On a sander's vibrating plate, a 2.5 mm spring wire bends round a 7.8 mm post and has to be kept from lifting off it or sliding away, while still turning and rocking a few degrees sideways. Taking the post's axis and top face as datum, the wire's upper side lies 0.05 mm below that face and its outer side passes 6.45 mm from the axis; the post is cored for a 3.9 mm tapping screw, the plate's deck is 5.8 mm down, and the wire pushes up with about 60 N at worst. We need 200,000 a year, and they live in wood dust.

The wire pushes up and outward, so a small angle of sheet steel under one screw does both jobs. The flat lies on the post and covers the wire with 0.05 mm to spare. A leg on the outer side reaches 4.3 mm down, past the wire's lower side, and stops 1.5 mm above the deck. Its inner face is 7.2 mm from the screw, which leaves the wire 0.75 mm to rock.

It is 1.5 mm DC01, 8 mm wide. The wire's axis is 5.2 mm from the screw and the screw head ends at 3.7, so 60 N x 1.5 mm on a section of 8 x 1.5²/6 = 3 mm³ gives 30 MPa, well within soft steel. A progressive die punches the 4.2 mm hole, uses it as the pilot, and bends the leg at 0.8 mm inside radius. Zinc plating keeps off rust.

CAD program (CadQuery, mm):

```python
"""Retainer. About its screw's axis, with its underside at z = 0. Its leg leaves the wire room to rock round the pivot."""

import cadquery as cq

RETAINER_T, RETAINER_R, RETAINER_W, RETAINER_LEG, RETAINER_REACH, RETAINER_TAIL, RETAINER_HOLE = 1.5, 0.8, 8, 4.3, 7.2, 5, 4.2

inner, outer = -RETAINER_REACH, -RETAINER_REACH - RETAINER_T
result = (
    cq.Workplane("XZ")
    .polyline([(RETAINER_TAIL, 0), (RETAINER_TAIL, RETAINER_T), (outer, RETAINER_T), (outer, -RETAINER_LEG), (inner, -RETAINER_LEG), (inner, 0)])
    .close()
    .extrude(RETAINER_W / 2, both=True)
    .edges(cq.selectors.NearestToPointSelector((inner, 0, 0)))
    .fillet(RETAINER_R)
    .edges(cq.selectors.NearestToPointSelector((outer, 0, RETAINER_T)))
    .fillet(RETAINER_R + RETAINER_T)
    .faces(">Z")
    .workplane(origin=(0, 0, 0))
    .hole(RETAINER_HOLE)
)
```
